Carries the rotor of a quadcopter's motor in two ball bearings. Heights are from the lower face of the lower bearing.

- Bearings: 12 bore, 6 wide, at 0 to 6 and 45 to 51. Inner rings are a push fit.
- Wave spring on the upper inner ring: 12.2 to 15.5 mm across, 0.5 high when compressed; it needs a shoulder.
- Rotor bell: 14 mm bore from 58.5 to 66, with a 0.7 chamfer at its top.
- Propeller: its plate sits on the bell at 66, with an 18 mm centring hole, 5 deep.
- Below: a 2 mm washer on an M5 x 12 screw, which enters the shaft's lower end, bears on the lower inner ring and keeps the shaft from lifting out.
- Load: 200 N upward from the bell at up to 4,100 rpm. The torque goes from bell to propeller directly.
- Wet, dusty air; 600 a year.

No torque passes through it, so the shaft has two jobs: take 200 N of thrust and keep the propeller central. I turn it from 420 stainless, harden it for the bearing seats and grind those.

The 18 mm head sits on top of the bell. Thrust lifts the bell against this head, and the M5 screw below passes it to the lower bearing, at 200 / 14.2 = 14 MPa in the thread. The head is 4 mm high, less than the propeller's plate, and its edge centres the propeller.

Under the head, the seat is 14.04 mm, a 0.04 mm press in the bell. Below the bell it drops to 13.8 mm, so it enters freely before the press begins. It ends in a shoulder 0.5 mm above the upper bearing, which compresses the wave spring. The rest is 12 mm, with an M5 thread 12 deep for the 10 mm of screw that pass the washer.

The part in OpenSCAD (millimetres):

```openscad
// Motor shaft. The lower face of the lower bearing is at z = 27.

$fn = 96;
eps = 0.01;

PITCH = 0.8;  // M5
SADDLE_Z = 27;
SEAT_Z = 93;
SHAFT_D = 12;
SHAFT_THREAD = 12;
BEARING_H = 6;
BEARING_Z = [SADDLE_Z, 72];
TOWER_Z = BEARING_Z[1] + BEARING_H;
BELL_INSIDE_Z = 85.5;
BELL_BORE = 14;
SPIGOT_D = 18;

// A blind thread, upward from z = 0, with its core hole three pitches deeper.
module tapped(size, depth) {
    translate([0, 0, -eps]) {
        cylinder(d = size, h = depth + eps);
        cylinder(d = size - PITCH, h = depth + 3 * PITCH + eps);
    }
}

// A solid turned piece from its outside, drawn upward as radius and height.
module round_piece(outside) {
    rotate_extrude()
        polygon(concat(outside, [
            [0, outside[len(outside) - 1][1]],
            [0, outside[0][1]]
        ]));
}

SHAFT = [
    [SHAFT_D / 2 - 0.5, SADDLE_Z],
    [SHAFT_D / 2, SADDLE_Z + 0.5],
    [SHAFT_D / 2, TOWER_Z + 0.5],
    [BELL_BORE / 2 - 0.1, TOWER_Z + 0.5],
    [BELL_BORE / 2 - 0.1, BELL_INSIDE_Z - 0.5],
    [BELL_BORE / 2 + 0.02, BELL_INSIDE_Z],
    [BELL_BORE / 2 + 0.02, SEAT_Z - 0.5],
    [BELL_BORE / 2 + 0.5, SEAT_Z],
    [SPIGOT_D / 2 - 0.03, SEAT_Z],
    [SPIGOT_D / 2 - 0.03, SEAT_Z + 3.5],
    [SPIGOT_D / 2 - 0.5, SEAT_Z + 4]
];

difference() {
    round_piece(SHAFT);
    translate([0, 0, SADDLE_Z])
        tapped(5, SHAFT_THREAD);
}
```
